Between a mower's motor shaft and its plastic cutting disc sits this hub, which turns at 3,000 rpm with up to 4 Nm and must also keep wet grass away from the shaft seal above it. Heights count upward from the disc's seat: the shaft is 11.98 mm thick from −2 to 17 mm, where it steps out to 15 mm, and has a 4 mm cross hole at 11 mm; the fixed motor housing ends in a nose 34 mm across at 18 mm, which widens to 34.6 mm at 26 mm and then steps outward. The disc is 4 mm thick below the seat, has a 20 mm bore, and is held by three M5 screws from below on a 40 mm circle. Yearly need: 4,500.

Bore, disc seat and spigot must run true at 3,000 rpm. All are round about one axis, so the hub is turned from 6061-T6 bar, with these three in one chucking, and anodised against the wet.

A 12 mm bore takes the shaft up to its shoulder. The 4 mm cross pin carries 4 / 0.012 = 333 N in each shear plane at peak torque. Below the seat, a 19.9 mm spigot centres the disc, so the screws only clamp and drive.

The body is 54 mm across. Its three blind M5 threads are 9.5 mm deep and leave the upper face closed. On top, a cup 38 mm wide and 7 mm deep reaches up round the housing's nose. It leaves 1 mm below the nose and a little under 2 mm around it, so grass has to turn a corner to reach the seal, and the spinning wall throws it outward.

The model, in CadQuery:

```python
"""Blade hub. z points up, and the disc's seat lies at z = 66 (HUB_Z), not at 0."""

import cadquery as cq

SPINDLE_Z = {"lip": 84, "seal": 86, "bearing": 96, "floor": 105.5, "stator": 116, "cap": 163, "top bearing": 169, "top": 185}
HUB_Z = 66
DISC_PCD = 40

HUB_TOP = SPINDLE_Z["lip"] - 1
BOTTOM, RIM = HUB_Z - 4, HUB_TOP + 7
C = 0.5  # every edge that stands out has a chamfer

# The profile of radius and height: up the outside, then down the bore
BLADE_HUB = [
    (19.9 / 2 - C, BOTTOM),
    (19.9 / 2, BOTTOM + C),
    (19.9 / 2, HUB_Z),
    (54 / 2 - C, HUB_Z),
    (54 / 2, HUB_Z + C),
    (54 / 2, RIM - C),
    (54 / 2 - C, RIM),
    (38 / 2 + C, RIM),  # the cup over the nose keeps grass from the seal
    (38 / 2, RIM - C),
    (38 / 2, HUB_TOP),
    (12 / 2 + C, HUB_TOP),
    (12 / 2, HUB_TOP - C),
    (12 / 2, BOTTOM + C),
    (12 / 2 + C, BOTTOM),
]


def tapped(d, core, thread, depth):
    """A blind tapped hole from z = 0 up, with its drill's point."""
    return (
        cq.Workplane("XZ")
        .polyline([(0, -1), (d / 2, -1), (d / 2, thread), (core / 2, thread), (core / 2, depth), (0, depth + 0.3 * core)])
        .close()
        .revolve(360, (0, 0), (0, 1))
    )


DISC_TAP = tapped(5, 4.2, 9.5, 12.5).val()
DISC_SCREWS = (
    cq.Workplane("XY", origin=(0, 0, HUB_Z))
    .polarArray(DISC_PCD / 2, 0, 360, 3)
    .eachpoint(lambda place: DISC_TAP.moved(place), True)
)
HUB_PIN = cq.Workplane("XZ", origin=(0, 0, HUB_TOP - 6)).circle(4 / 2).extrude(28, both=True)

result = (
    cq.Workplane("XZ")
    .polyline(BLADE_HUB)
    .close()
    .revolve(360, (0, 0), (0, 1))
    .cut(HUB_PIN)
    .cut(DISC_SCREWS)
)
```
